Inside a turning drum, one piece must carry the pan motor and hold down the bearing's outer ring. Datum: pan axis and top of that ring (26 mm outside), z up, in mm. Touch nothing inside 23.6 mm diameter; the hub turns there, with screw heads up to z 3.1. The drum's bearing housing, 30 mm across, ends at z -0.25. Three drum posts, 5 mm across, end at z 0, 18.6 from the axis at 30, 150 and 270 degrees; they take 2.2 mm screws. The motor's ears rest at z 5.3 with holes at x ±17.5, y -8; the ears are 0.8 thick, and its can is 28 across, centred at y -8. A cell 18.5 across lies along x at y 26.2, its top at z 12.2. Its clamp needs two screw points at x ±7, y 13.8, level with that top. Loads: 0.034 N·m from the motor, 0.22 N·m of tipping on the bearing, and up to 5 N of weight, as drum and phone hang on the ring by this piece. 50,000 a year.

Motor, bearing and cell clamp all need fixed heights from the same ring, so one ABS moulding gives them all. A folded steel plate would need extra tabs and tapped holes.

A 1.6 mm plate lies flat on the ring. Its 23.6 mm bore keeps it off the turning hub. The housing ends 0.25 mm lower, so the plate stays clear of it. But the posts end level with the ring, and a bearing's ring may be 0.12 mm narrower than its nominal width: a plate that is flat over the posts then rests on them and leaves the ring up to 0.12 mm of play. So the sockets over the posts go 0.2 mm into the plate. At least 0.2 - 0.12 = 0.08 mm stays free above each post, and the screws pull the plate onto the ring. Tipping puts about 0.22 N·m / 25 mm = 9 N on it, and the weight up to 5 N more: at most 14 N, shared by three screws. Collars under the plate fit over the posts and centre it.

Two bosses of 6.6 mm carry the ears at z 5.3. Motor torque puts about 1 N on each. The bosses continue 2.6 mm below the plate, so an 8 mm screw has 7.2 mm of thread in plastic. Two posts rise to z 12.2 for the cell's clamp, between can and cell. The plate's edge stops 0.4 mm short of the cell.

The part in build123d (millimetres):

```python
"""Motor carrier. Holds the motor by its ears and clamps the bearing's outer ring. Origin: on the floor under the drum, on the pan axis; the ring's top, the brief's z 0, is at z 15.5 here."""

import math
from build123d import *

DRAFT = 0.6  # draft of bosses, posts and pilot holes; the plate's edge and its through holes are straight
WALL = 1.7  # shell wall
SHORT_SCREW = (2.2, 6.5)
MOTOR_SCREW = (2.9, 8)
PILOT = 0.8  # cored hole over screw diameter
FOOT_RIB_Z = 4.6
FOOT_GAP = 0.8
WELL_Z = FOOT_RIB_Z + FOOT_GAP
BEARING_W = 5
BEARING_Z = 10.5
BEARING_TOP = BEARING_Z + BEARING_W
BEARING_NIP = 0.25  # the bearing housing ends this far under the ring's top, clear of the carrier
SEAT_TOP = BEARING_TOP - BEARING_NIP
OUTER_LAND_D = 23.6
MOTOR_Z = 20.8  # the face of its ears
CAN_OFFSET = 8
EAR_PITCH = 35
EAR_W = 7
CARRIER_HALF, CARRIER_FRONT = 21.3, (-10.2, -23)  # half width; its corners at the ears and at the front post
CARRIER_T, CARRIER_POST_R, EAR_BOSS_Z = 1.6, 18.6, 12.9
CARRIER_ANGLES = (30, 150, 270)
POST_GAP = 0.2  # the sockets go this far into the plate, so that it bears on the ring and not on the posts, even if the ring is 0.12 narrow
POST_D = 5
CELL_D = 18.5
CELL_Y = 26.2
CELL_PAD = (30, 10, 3)  # squeezed by 30%
CELL_Z = WELL_Z + WALL + 0.7 * CELL_PAD[2] + CELL_D / 2
CELL_TOP = CELL_Z + CELL_D / 2
CELL_POSTS = ((-7, 13.8), (7, 13.8))


def tan(degrees):
    return math.tan(math.radians(degrees))


def polar(radius, angle):
    return radius * math.cos(math.radians(angle)), radius * math.sin(math.radians(angle))


def peg(d, z0, z1, mode=Mode.ADD, draft=DRAFT):
    """A round post or cored hole, d across at z0, that narrows toward z1."""
    radii = (d / 2, d / 2 - abs(z1 - z0) * tan(draft))
    with Locations((0, 0, (z0 + z1) / 2)):
        if draft:
            Cone(*(radii if z1 > z0 else radii[::-1]), abs(z1 - z0), mode=mode)
        else:
            Cylinder(d / 2, abs(z1 - z0), mode=mode)


def bore(d, z0, z1):
    peg(d, z0, z1, Mode.SUBTRACT, 0)


def pilot(screw, mouth, floor):
    """A drafted cored hole in which a screw cuts its own thread."""
    peg(PILOT * screw[0] + abs(floor - mouth) * tan(DRAFT) / 2, mouth, floor, Mode.SUBTRACT)


def rounded(corners, plane=Plane.XY):
    """A sketch through corners (u, v) or (u, v, radius)."""
    with BuildSketch(plane) as outline:
        turn = sum(a[0] * b[1] - a[1] * b[0] for a, b in zip(corners, [*corners[1:], corners[0]]))
        Polygon(*[c[:2] for c in (corners if turn > 0 else corners[::-1])], align=None)
        for u, v, radius in (c for c in corners if len(c) == 3):
            fillet(outline.vertices().sort_by_distance((u, v, 0))[0], radius)
    return outline.sketch


def both_sides(corners):
    """The corners for u > 0, followed by their mirror images."""
    return [*corners, *[(-c[0], *c[1:]) for c in corners[::-1]]]


def level(z):
    return Plane.XY.offset(z)


def ring_of(radius, angles, turn=0):
    return [polar(radius, angle + turn) for angle in angles]


EARS = [(side * EAR_PITCH / 2, -CAN_OFFSET) for side in (-1, 1)]

top = BEARING_TOP + CARRIER_T
corner = POST_D / 2 + 1.1
with BuildPart() as carrier:
    outline = [*both_sides([(CARRIER_HALF, CARRIER_FRONT[0], corner), (CARRIER_HALF, CELL_Y - CELL_D / 2 - 0.4, corner)]), (0, CARRIER_FRONT[1], corner)]
    extrude(rounded(outline, level(BEARING_TOP)), amount=CARRIER_T)
    with Locations(*CELL_POSTS):
        peg(POST_D, top, CELL_TOP)
        pilot(SHORT_SCREW, CELL_TOP, top + 1)
    bore(OUTER_LAND_D, 0, top)
    with Locations(*ring_of(CARRIER_POST_R, CARRIER_ANGLES)):
        peg(2 * corner, BEARING_TOP, SEAT_TOP - 1)
        peg(POST_D + 0.4, SEAT_TOP - 1, BEARING_TOP + POST_GAP, Mode.SUBTRACT, 5)
        bore(SHORT_SCREW[0] + 0.3, 0, top)
    with Locations(*EARS):
        peg(EAR_W - 0.4, BEARING_TOP, MOTOR_Z)
        peg(EAR_W - 0.4, BEARING_TOP, EAR_BOSS_Z)
        pilot(MOTOR_SCREW, MOTOR_Z, EAR_BOSS_Z)

result = carrier.part
```
